- Link from shoulder to elbow of a desktop robot arm. Datum: shoulder axis, x toward the elbow, z across the arm from its middle plane.
- Shoulder: turns on a 6 mm axle. A drive pulley lies on its face at z = -12.5, with an octagonal key 16.5 mm across and 1 mm high, and four M3 screws on an 11.5 mm radius reaching z = 2. The pulley holds one bearing; a second, 6 x 13 x 5 with a 15 x 1 flange, belongs here, its flange's face at z = 5. A 16 mm sleeve between them sets their spacing. The crank turns at z = 6.
- Elbow at x = 140: M6 bolt through the forearm, 12 mm wide on the middle plane. Washers outside at z = ±12.5.
- A column on the turret, its top 10.5 mm below the shoulder, 18 to 24 mm behind it and from z = -9.7 to -0.5, must stop the arm at 41.5 degrees above the rear horizontal. A home switch trips first, at 43 degrees: its lever, at z = -14.6 to -10.6, meets the arm's lower edge about 42 mm out, 10.7 mm from the centre line.
- Load: 2.7 N at the elbow; 1.06 N m from the pulley. 200 a year.

Stiffness and low weight matter more than strength here. The link is two side plates, each 3 mm thick, joined by 4 mm rungs every 18 mm. It tapers from 24 mm deep at the shoulder to 16 at the fork. At the first opening, 23 mm out, 2.7 N bends it to about 0.6 MPa.

At the shoulder the crank leaves only z = -12.5 to 5. Past 97 mm the near side flares out to 12.5, which makes room for a fork 14 mm wide inside. Small bosses in the fork touch only the forearm bearings' inner rings.

The bearing's flange has 0.5 mm under it, so the sleeve decides where it sits. The pulley's nuts are sunk 6 mm from the near face, where the screws end. A heel under the hub lands flat on the turret's column.

PLA, printed lying on its flat side: the layers run along the arm. The fork's near arm hangs 35 mm out over the gap, and the flare's near plate rises at only 24 degrees over the last opening, so both are printed on support. The fork is then drilled in line.

CAD program (build123d, mm):

```python
"""Upper arm."""

import math
from build123d import *

LINK = 140                    # upper arm, forearm and all five rods
ARM_STOP = 41.5
SEAT_D = 12.93                # reamed press seat for F686 and F624 bearings
FLANGE_ROOM = 15.3
AXLE_HOLE = 6.1
M3_HOLE = 3.4
NUT_ROOM = 0.2                # over a nut's flats
LEAD_IN = 0.4
FORK_PLAY = 0.25              # between a fork's bosses and the inner rings, until the bolt draws the fork in
FLANGE_FLOAT = 0.5            # under the second flange of a bearing pair, whose sleeve alone sets its depth
PIVOT_BOSS_D = 9.6
BEARING_W = 5
FLANGE_T = 1
SHIM_T = 1
NUTS = {3: (5.5, 2.4), 4: (7, 3.2), 5: (8, 4.7), 6: (10, 5.2)}  # across flats, height
HEEL_Z, HEEL_Y = -10.5, 0.5   # where the upper arm's heel lands on the turret's column
ARM_HALF, ARM_NEAR, FORK_IN = 12.5, 5, 7
ARM_NUT_SINK = 6
HUB_R, HUB_SCREW_R, HUB_KEY, HUB_KEY_H = 16.5, 11.5, 16.5, 1
ARM_DEPTH, FORK_DEPTH, FORK_END = 24, 16, 125
FLARE = (97, 113)
ARM_WALL, RUNG_PITCH, RUNG_T, FIRST_RUNG = 3, 18, 4, 21
FLIP = Rot(180, 0, 0)


def polar(r, angle, start=(0, 0)):
    return start[0] + r * math.cos(math.radians(angle)), start[1] + r * math.sin(math.radians(angle))


HUB_SCREWS = [Rot(0, 0, 45 + 90 * k) * Pos(HUB_SCREW_R, 0) for k in range(4)]


def prism(points, low, high, plane=Plane.XY, mode=Mode.ADD):
    """A polygon on a plane, from low to high along the plane's normal."""
    outline = Face(Wire.make_polygon([(*p, low) for p in points]))
    return extrude(plane * outline, amount=high - low, dir=plane.z_dir, mode=mode)


def block(x, y, z, mode=Mode.ADD):
    """A box between two values on each axis."""
    with Locations((sum(x) / 2, sum(y) / 2, sum(z) / 2)):
        Box(abs(x[1] - x[0]), abs(y[1] - y[0]), abs(z[1] - z[0]), mode=mode)


def turned(points, at=Location(), mode=Mode.ADD):
    """A profile of radii and heights, revolved about the frame's z."""
    solid = Solid.revolve(Face(Wire.make_polygon([(r, 0, z) for r, z in points])), 360, Axis.Z)
    add(solid.moved(at), mode=mode)


def bore(places, d, depth, lead=0):
    """Holes from each frame's origin down its -z."""
    mouth = [(d / 2 + lead, 0), (d / 2, -lead)] if lead else [(d / 2, 0)]
    for at in places:
        turned([(0, 0), *mouth, (d / 2, -depth), (0, -depth)], at, Mode.SUBTRACT)


def nut_pocket(places, size, depth):
    for at in places:
        prism([polar((NUTS[size][0] + NUT_ROOM) / math.sqrt(3), 30 + 60 * k) for k in range(6)], -depth, 0, Plane(at), Mode.SUBTRACT)


def boss(at, d, height):
    """A low cone on a face, whose flank leads a bearing in."""
    turned([(0, 0), (d / 2 + height, 0), (d / 2, height), (0, height)], at)


def fork_boss(at, s):
    """On the inner face of a fork's arm: the far one places the link, the near one stands off by the play."""
    boss(at, PIVOT_BOSS_D, SHIM_T - (FORK_PLAY if s < 0 else 0))


def bearing_seat(at, sunk=FLANGE_T):
    """The seat of a flanged bearing, with the shoulder under its flange this far below the face."""
    mouth = [(FLANGE_ROOM / 2, 0), (FLANGE_ROOM / 2, -sunk)] if sunk else []
    end = -sunk - BEARING_W
    turned([(0, 0), *mouth, (SEAT_D / 2 + LEAD_IN, -sunk), (SEAT_D / 2, -sunk - LEAD_IN), (SEAT_D / 2, end), (0, end)], at, Mode.SUBTRACT)


def octagon(flats, centre=(0, 0), angle=0):
    """Corners of an octagon with a flat toward the angle."""
    return [polar(flats / math.cos(math.pi / 8), angle + 22.5 + 45 * k, centre) for k in range(8)]


def hub_fixings(pulley_face, inner_face, nut_depth, thickness):
    """Key pocket, screw holes and nut pockets for an arm pulley."""
    prism(octagon(HUB_KEY / 2 + 0.15), -HUB_KEY_H - 0.5, 0, Plane(pulley_face), Mode.SUBTRACT)
    bore([inner_face * p for p in HUB_SCREWS], M3_HOLE, thickness)
    nut_pocket([inner_face * p for p in HUB_SCREWS], 3, nut_depth)


root, tip = ARM_DEPTH / 2, FORK_DEPTH / 2
end = octagon(tip, (LINK, 0))
plan = [(-20, -ARM_HALF), (LINK + 10, -ARM_HALF), (LINK + 10, ARM_HALF), (FLARE[1], ARM_HALF), (FLARE[0], ARM_NEAR), (-20, ARM_NEAR)]
far, near = ARM_WALL - ARM_HALF, ARM_NEAR - ARM_WALL
with BuildPart() as arm:
    prism([(0, -root), (FORK_END, -tip), end[6], end[7], end[0], end[1], (FORK_END, tip), (0, root)], -ARM_HALF, ARM_HALF)
    prism([polar(HUB_R, 45 * k) for k in range(8)], -ARM_HALF, ARM_NEAR)
    prism(plan, -20, 20, Plane.XZ, Mode.INTERSECT)
    prism([(10, HEEL_Z), (22.5, HEEL_Z), (23.5, -5), (16, 8), (10, 0)], -ARM_HALF, -HEEL_Y, Plane(Rot(0, 0, -ARM_STOP)))  # heel of the hard stop
    for k in range(4):
        start = FIRST_RUNG + k * RUNG_PITCH + RUNG_T / 2
        block((start, start + RUNG_PITCH - RUNG_T), (-20, 20), (far, near), Mode.SUBTRACT)
    last = FIRST_RUNG + 4 * RUNG_PITCH + RUNG_T / 2
    prism([(last, far), (FLARE[1] - 4, far), (FLARE[1] - 4, FORK_IN - 1), (FLARE[1] - 6, FORK_IN - 1), (FLARE[0] + 1, near), (last, near)], -20, 20, Plane.XZ, Mode.SUBTRACT)
    prism([(FLARE[1] - 0.5, -FORK_IN), (LINK + tip - 0.6, -FORK_IN), (LINK + tip + 1, -FORK_IN - 1.6), (LINK + tip + 1, FORK_IN + 1.6),
           (LINK + tip - 0.6, FORK_IN), (FLARE[1] - 0.5, FORK_IN)], -20, 20, Plane.XZ, Mode.SUBTRACT)
    fork_boss(Pos(LINK, 0, FORK_IN) * FLIP, -1)
    fork_boss(Pos(LINK, 0, -FORK_IN), 1)
    bore([Pos(LINK, 0, ARM_HALF), Pos(LINK, 0, -ARM_HALF) * FLIP], AXLE_HOLE, ARM_HALF, LEAD_IN)
    bearing_seat(Pos(0, 0, ARM_NEAR), FLANGE_T + FLANGE_FLOAT)
    bore([Pos(0, 0, ARM_NEAR)], SEAT_D, ARM_NEAR + ARM_HALF)
    hub_fixings(Pos(0, 0, -ARM_HALF) * FLIP, Pos(0, 0, ARM_NEAR), ARM_NUT_SINK, ARM_NEAR + ARM_HALF)

result = arm.part
```
